Design the leaf of a cabin door that opens inward. The cabin stands on a moving platform.

Datum: floor level, middle of the opening.

- Opening: 800 mm wide, 2,010 mm high, with a 10 mm sill. The leaf closes against the frame from inside.
- Hinges: axis 432 mm to one side, at heights of 310 and 1,710 mm. Each is held by two M6 screws at 387 mm, 60 mm apart.
- Latch: 350 mm to the other side, 1,310 mm up, with a 22 mm boss and two M6 screws 80 mm apart, upright.
- Two bow handles, M6 at 180 mm: 330 mm to the latch side, centred at 1,060 mm inside and 760 mm outside.
- Magnet plate: two M6 screws, 210 and 290 mm to the latch side, 1,986 mm up; pull 1,800 N.
- Two fitters hang it: at most 35 kg. Twelve a year.

The leaf needs threads for hinges and latch, and must stay flat against its frame. I make it from one flat 6 mm sheet of 5052-H32, cut by laser and tapped in a jig. M6 then has a full diameter of thread, without inserts or a welded frame.

It is 840 × 2,015 mm, which laps the opening by 20 mm at the sides and top. The lower edge is 15 mm above the floor, so it clears the sill by 5 mm.

The mass is 0.84 × 2.015 × 0.006 × 2,680 = 27 kg. In steel of that thickness it would be about 80 kg, far too heavy. The two hinges, 1,400 mm apart, each feel 267 × 0.432 / 1.4 = 82 N sideways from its weight.

Handles and magnet plate have threads of their own, so they get plain 6.6 mm holes. The latch's boss passes through 22.5 mm.

CAD program (CadQuery, mm):

```python
"""Door. The floor is at z = 3890, and the middle of the opening at y = 0, with the hinges toward +y. x runs into the cabin, from the frame's inner face at x = 2400."""

import cadquery as cq

SIDES = (1, -1)
CLEARANCE = {3: 3.4, 4: 4.5, 5: 5.5, 6: 6.6, 8: 9, 10: 11, 12: 13.5, 16: 17.5, 20: 22, 24: 26}

LATCH_BOSS = 22
DECK_TOP = 3890
CABIN_REAR = 2400
DOOR_HALF = 400
DOOR_TOP = 5900
DOOR_T = 6
DOOR_GAP = 1
DOOR_LAP = 20
HINGE_Z = (4200, 5600)
DOOR_X, HINGE_Y = CABIN_REAR + DOOR_GAP, DOOR_HALF + DOOR_LAP + 12

# places on the door, as (y, z)
LATCH = (-350, 5200)
LATCH_SCREWS = [(LATCH[0], LATCH[1] + s * 40) for s in SIDES]
HINGE_SCREWS = [(HINGE_Y - 45, z + s * 30) for z in HINGE_Z for s in SIDES]
LOCK_AT = (-250, DOOR_TOP)
PULL_SCREWS = [(-330, 4950 + s * 90) for s in SIDES]
OUTER_PULL = -300  # a second handle draws the door shut from without
OUTER_PULL_SCREWS = [(y, z + OUTER_PULL) for y, z in PULL_SCREWS]
ARMATURE_SCREWS = [(LOCK_AT[0] + 40 * s, LOCK_AT[1] - 24) for s in SIDES]

BOTTOM, TOP = DECK_TOP + 15, DOOR_TOP + DOOR_LAP

door = (
    cq.Workplane("YZ", origin=(DOOR_X, 0, 0))
    .moveTo(0, (BOTTOM + TOP) / 2)
    .rect(2 * (DOOR_HALF + DOOR_LAP), TOP - BOTTOM)
    .extrude(DOOR_T)
    # clearance holes for the handles and the lock's armature
    .pushPoints(PULL_SCREWS + OUTER_PULL_SCREWS + ARMATURE_SCREWS)
    .circle(CLEARANCE[6] / 2)
    .cutBlind(DOOR_T)
    # latch boss
    .pushPoints([LATCH])
    .circle((LATCH_BOSS + 0.5) / 2)
    .cutBlind(DOOR_T)
    # M6 tapped through, for the hinges and the latch
    .pushPoints(HINGE_SCREWS + LATCH_SCREWS)
    .circle(6 / 2)
    .cutBlind(DOOR_T)
)

result = door
```
